- Shows the pressure on an upright 160 mm dial gauge, read from 2 m against a white dial.
- Datum: the shaft's axis and the dial's face.
- Scale: 270°, ticks 0.6 mm wide every 4.5°, from radius 54.5 or less out to 60.
- Hub: a 5 mm seat with a 9.5 mm flange in front. It holds the pointer's rear face 3 mm in front of the dial.
- Stop pin: 1.6 mm across at radius 50, 7 mm tall. The pointer rests against it without pressure.
- Room: dial screw heads rise 1.6 mm; the window is 9 mm in front of the dial.
- At zero only 0.07 N mm from a hairspring holds the gear teeth together. The pointer's weight must not overcome that at any angle.
- Some gauges stand near vibrating pumps.
- Stocked sheet from 0.46 mm up; the dies cut nothing narrower than the sheet is thick.
- 10,000 a year.

Weight is the main concern, because the hairspring has only 0.07 N mm to spare. The pointer is stamped from the thinnest stocked sheet, 0.46 mm, in aluminium and weighs about 0.5 g.

The blade alone would still pull with about 0.04 N mm when level. A tail that widens from 2.4 to 11.5 mm, with its weight far out, balances about three quarters of that. The remaining 0.01 N mm is a seventh of the spring's torque.

The blade narrows from 4.6 mm at the axis to 1.2 mm near the end, then to a 0.5 mm tip. That is narrower than a tick, yet wider than the sheet is thick, so the die can cut it. At 57 mm long it overlaps the ticks and leaves their outer 3 mm in view. It also reaches well past the stop pin, where it is 1.45 mm wide.

A 12 mm boss with a 5.1 mm hole gives the hub's flange a full seat, and the hub is staked behind it. Black paint stands out against the white dial.

The model, in OpenSCAD:

```openscad
// Pointer. The shaft's axis is z and the blade lies along +x.
// z = 0 is the pointer's rear face, 3 mm in front of the dial's face; +z points to the window.

$fn = 96;

POINTER_T = 0.46;
BOSS_D = 12;
ROOT_W = 4.6;
BLADE_L = 54;
BLADE_W = 1.2;
POINTER_L = 57;
TIP_W = 0.5;
TAIL_L = 24.5;
TAIL_ROOT = 2.4;
TAIL_W = 11.5;
TAIL_CROWN = 1;
TAIL_R = 18;
HUB_SEAT = 5;

eps = 0.01;
ARC_STEPS = 24;

function xy(p) = [p[0], p[1]];
function unit(v) = v / norm(v);

// Arc of radius r that rounds corner p between its neighbours a and b.
function rounded(a, p, b, r) =
    let (
        u = unit(a - p),
        v = unit(b - p),
        half = acos(u * v) / 2,
        centre = p + unit(u + v) * r / sin(half),
        start = p + u * r / tan(half) - centre,
        from = atan2(start[1], start[0]),
        sweep = sign(cross(v, u)) * (180 - 2 * half)
    )
    [for (i = [0 : ARC_STEPS])
        let (t = from + sweep * i / ARC_STEPS)
        centre + r * [cos(t), sin(t)]];

// Polygon of [x, y], or [x, y, radius] for a rounded corner.
module outline(points) {
    n = len(points);
    polygon([
        for (i = [0 : n - 1])
            let (p = points[i])
            each len(p) == 3
                ? rounded(xy(points[(i + n - 1) % n]), xy(p), xy(points[(i + 1) % n]), p[2])
                : [p]
    ]);
}

side = [[0, ROOT_W / 2], [BLADE_L, BLADE_W / 2], [POINTER_L, TIP_W / 2]];

module pointer() {
    linear_extrude(height = POINTER_T)
        difference() {
            union() {
                polygon([
                    for (p = side) [p[0], -p[1]],
                    for (i = [len(side) - 1 : -1 : 0]) side[i]
                ]);
                // counterweight
                outline([
                    [0, TAIL_ROOT / 2],
                    [-TAIL_L, TAIL_W / 2, 0.6],
                    [-TAIL_L - TAIL_CROWN, 0, TAIL_R],
                    [-TAIL_L, -TAIL_W / 2, 0.6],
                    [0, -TAIL_ROOT / 2]
                ]);
                circle(d = BOSS_D);
            }
            circle(d = HUB_SEAT + 0.1);
        }
}

pointer();
```
